Air at 60 m³/h leaves a blower's cover through the lid, and this piece forms the outlet. The lid is a 3 mm aluminium plate with a central hole of Ø36.4; the blower's top lies 16 mm under the plate. Water drips on the lid and may stand there, and people knock against whatever rises from it, so the piece must not pull out upward. 100 a year.

An upright tube keeps standing water out of the opening, though not drops that fall straight in while the blower is off. I turn it from 6061 and anodise it black. It rises 21 mm above the lid, and its bore of 31 lets the air out at 0.0167 / 0.000755 = 22 m/s.

It goes in from below. A collar of Ø44, 2 thick, bears on the lid's underside, so an upward pull loads metal and not just the adhesive. The Ø36 body leaves 0.2 all round in the hole for that adhesive, which also seals the joint.

Under the collar 14 mm remain to the blower. The ring-shaped gap there has π × 31 × 14 = 1,360 mm², against 755 in the bore, so it doesn't throttle the air. The wall is 2.5 thick, and the rims are chamfered for the hand.

CAD program (FreeCAD, mm):

```python
"""Drum stub."""

import FreeCAD as App
import Part
from FreeCAD import Vector

STUB_D = 36
STUB_H = 21


def chamfered(rows):
    """Corners (radius, z) of a turned section given as (diameter, z) or (diameter, z, chamfer)."""
    points, corners = [Vector(row[0] / 2, 0, row[1]) for row in rows], []
    for k, (row, p) in enumerate(zip(rows, points)):
        sides = (points[k - 1], points[(k + 1) % len(points)])
        corners += [p + (q - p).normalize() * row[2] for q in sides] if len(row) > 2 else [p]
    return corners


def half_section(rows):
    """The sketch that a turned piece is revolved from."""
    corners = chamfered(rows)
    return Part.Face(Part.makePolygon(corners + corners[:1]))


LID_T = 3
DRUM_STUB = [(STUB_D - 5, -LID_T - 2, 0.5), (STUB_D + 8, -LID_T - 2, 0.3), (STUB_D + 8, -LID_T), (STUB_D, -LID_T), (STUB_D, STUB_H, 1), (STUB_D - 5, STUB_H, 0.5)]

piece = half_section(DRUM_STUB).revolve(Vector(0, 0, 0), Vector(0, 0, 1), 360)

result = piece
Part.show(result)
```
